Soup dropped from a robot's trays lands on this cover, which closes the rear of the base above its circuit boards. From the floor point midway between the drive wheels, its top is at 245 mm. The opening runs from 5 to 240 mm back and 225 mm to each side, with rear corners of 105 mm radius; two uprights narrow it to 204 mm each side as far back as 49.5 mm. A gutter lies under the front seam, with end walls up to 240 mm. Fixing points are M4 pillars ending at 234 mm (158 out, 104 back) and bosses for 2.9 mm screws ending at 164 mm (115 out, 185 back). Wiring elsewhere reaches 234 mm. Staff wipe the cover by hand, pressing with some 20 N, and dealers take it off for repairs. Build 3,000 a year.

Liquid must not pass the edge, yet the cover has to come off, so I seal it with foam tape instead of glue. The rim turns down 5 mm to carry the tape and stands 2.1 mm inside the opening all round. A 3 mm tape is squeezed there by 30%. The rim ends at 240 mm, level with the gutter's end walls.

The cover is moulded in ABS with a 2.5 mm skin. Three ribs lengthwise and two across, 7 mm high, stiffen it and stay just above the wiring.

Screws sit at the bottom of wells moulded with the skin, so no separate spacers are needed. The rear wells are 79 mm deep; their 1° draft widens a 7.5 mm seat to about 10 mm at the top. The front wells open to the same size, so one rubber plug closes all four.

CAD program (build123d, mm):

```python
"""Rear top cover. Its rim is turned down to carry the seal."""

import math
from build123d import *

WALL = 2.5
DRAFT = 1
SLIGHT_DRAFT = 0.6
WELL_D, WELL_WALL, WELL_FLOOR = 7.5, 1.6, 2  # sunk screw seats
RIB_T, RIB_H = 1.4, 7
CLEAR = {3: 3.4, 4: 4.5, 5: 5.5, 6: 6.6}  # ISO 273 medium
BASE_W, BASE_L, FRONT_R, REAR_R, END_R = 500, 530, 96, 130, 600
WAIST_Z = 164
BASE_TOP = 245
LID_SPLIT_Y = 5
REAR_LID_SCREW = (115, 185)  # each side
LID_POSTS = [(140, -104), (158, 104)]  # each side
LID_POST_H, LID_WELL = 40, 10
TAPE_W = 5
TAPE_GAP = 2.1
LEAN, PORTAL_Y = 8, -29
OUTER_X, INNER_X, UPRIGHT_D = 236, 204, 88
WHITE_DEPTH = 11
INNER_R = 6
SHEET_T = 2
DECK_Z = 192
DECK_TOP = DECK_Z + SHEET_T
LID_SEAT = DECK_TOP + LID_POST_H
SIDES = (1, -1)


def tan(degrees):
    return math.tan(math.radians(degrees))


def sin(degrees):
    return math.sin(math.radians(degrees))


def cos(degrees):
    return math.cos(math.radians(degrees))


def both(points):
    """Each point and its mirror image across the middle plane."""
    return [(s * p[0], *p[1:]) for s in SIDES for p in points]


def rounded(points):
    """A polygon face; a third number rounds that corner."""
    ends, edges = [], []
    for before, p, after in zip([points[-1], *points], points, [*points[1:], points[0]]):
        here, r = Vector(p[:2]), p[2] if len(p) > 2 else 0
        a, b = (Vector(before[:2]) - here).normalized(), (Vector(after[:2]) - here).normalized()
        half = a.get_angle(b) / 2
        ends.append((here + a * (r / tan(half)), here + (a + b).normalized() * (r / sin(half) - r), here + b * (r / tan(half))) if r else (here,))
    for corner, following in zip(ends, [*ends[1:], ends[0]]):
        if len(corner) > 1:
            edges.append(Edge.make_three_point_arc(*corner))
        if (following[0] - corner[-1]).length > 1e-6:
            edges.append(Edge.make_line(corner[-1], following[0]))
    face = Face(Wire(edges))
    return face if face.normal_at().Z > 0 else -face


def oblong(w, h, r, x=0, y=0):
    return rounded([(x - w / 2, y - h / 2, r), (x + w / 2, y - h / 2, r), (x + w / 2, y + h / 2, r), (x - w / 2, y + h / 2, r)])


def prism(face, start, end, plane=Plane.XY, draft=0, edge=0):
    """A sketch extruded from start to end along the plane's normal, narrowing by draft, its far edge rounded."""
    with BuildPart() as solid:
        section = plane.offset(start) * face
        extrude(section if end > start else -section, amount=abs(end - start), taper=draft)
        if edge:
            fillet(solid.faces().sort_by(Axis((0, 0, 0), plane.z_dir * (end - start)))[-1].edges(), edge)
    return solid.part


def turned(profile):
    """A half section (radius, z) revolved about z."""
    return Solid.revolve(Plane.XZ * rounded(profile), 360, Axis.Z)


def well(height, d=WELL_D):
    """The outside of a sunk screw seat that stands on z = 0."""
    r = d / 2 + WELL_WALL
    return turned([(0, 0), (r, 0, 0.8), (r + height * tan(DRAFT), height), (0, height)])


def well_bore(height, d=WELL_D, hole=CLEAR[3]):
    return turned([(0, 0), (hole / 2, 0), (hole / 2, WELL_FLOOR), (d / 2, WELL_FLOOR), (d / 2 + height * tan(DRAFT), height + 1), (0, height + 1)])


def rib(length, height=RIB_H):
    """A rib along x that rises from z = 0."""
    return prism(oblong(length, RIB_T, 0), -0.5, height, draft=DRAFT)


def corner_centre(r):
    x = BASE_W / 2 - r
    return x, BASE_L / 2 - END_R + math.sqrt((END_R - r) ** 2 - x**2)


def base_plan(inset):
    """Straight sides, bowed ends and round corners."""
    arcs = []
    for side, end, r in ((1, -1, FRONT_R), (1, 1, REAR_R), (-1, 1, REAR_R), (-1, -1, FRONT_R)):
        x, y = corner_centre(r)
        turn = math.degrees(math.acos(x / (END_R - r)))
        arcs.append([(side * (x + (r - inset) * cos(a)), end * (y + (r - inset) * sin(a))) for a in (0, turn / 2, turn)][::side * end])
    edges = []
    for end, first, second, third in ((1, *arcs[:3]), (-1, *arcs[2:], arcs[0])):
        edges += [Edge.make_three_point_arc(*first), Edge.make_line(first[2], second[0]), Edge.make_three_point_arc(*second),
                  Edge.make_three_point_arc(second[2], (0, end * (BASE_L / 2 - inset)), third[0])]
    return Face(Wire(edges))


def portal_y(depth, z):
    """Where a line of the upright, depth behind its middle, passes height z."""
    return PORTAL_Y + depth / cos(LEAN) + z * tan(LEAN)


LID_Z = BASE_TOP - WALL


def lid_ribs(middle, length, across):
    return [Location((x, middle, LID_Z), (180, 0, 90)) * rib(length) for x in (-90, 0, 90)] + [Location((0, y, LID_Z), (180, 0, 0)) * rib(340) for y in across]


def upright_notches(gap):
    y0, y1 = portal_y(-UPRIGHT_D / 2, LID_Z) - gap, portal_y(UPRIGHT_D / 2, LID_Z) + gap
    return [oblong(60, y1 - y0, INNER_R + gap, s * (INNER_X - gap + 30), (y0 + y1) / 2) for s in SIDES]


def rear_lid_plan(gap):
    """The opening between the white covers, the uprights and the front top cover, less a gap all round."""
    with BuildSketch() as plan:
        add(base_plan(BASE_W / 2 - OUTER_X + WHITE_DEPTH + gap))
        add(oblong(BASE_W, BASE_L, 0, 0, LID_SPLIT_Y + gap + BASE_L / 2), mode=Mode.INTERSECT)
        add(upright_notches(gap), mode=Mode.SUBTRACT)
    return plan.face()


with BuildPart() as cover:
    add(prism(rear_lid_plan(TAPE_GAP), BASE_TOP - TAPE_W, BASE_TOP, draft=SLIGHT_DRAFT))
    add(prism(rear_lid_plan(TAPE_GAP + WALL), BASE_TOP - TAPE_W, LID_Z, draft=DRAFT), mode=Mode.SUBTRACT)
    add(lid_ribs(118, 200, (120, 168)))
    with Locations(*both([(*LID_POSTS[1], LID_SEAT)])):
        add(well(LID_Z + 1 - LID_SEAT, LID_WELL))
        add(well_bore(BASE_TOP - LID_SEAT, LID_WELL, CLEAR[4]), mode=Mode.SUBTRACT)
    with Locations(*both([(*REAR_LID_SCREW, WAIST_Z)])):
        add(well(LID_Z + 1 - WAIST_Z))
        add(well_bore(BASE_TOP - WAIST_Z), mode=Mode.SUBTRACT)

result = cover.part
```
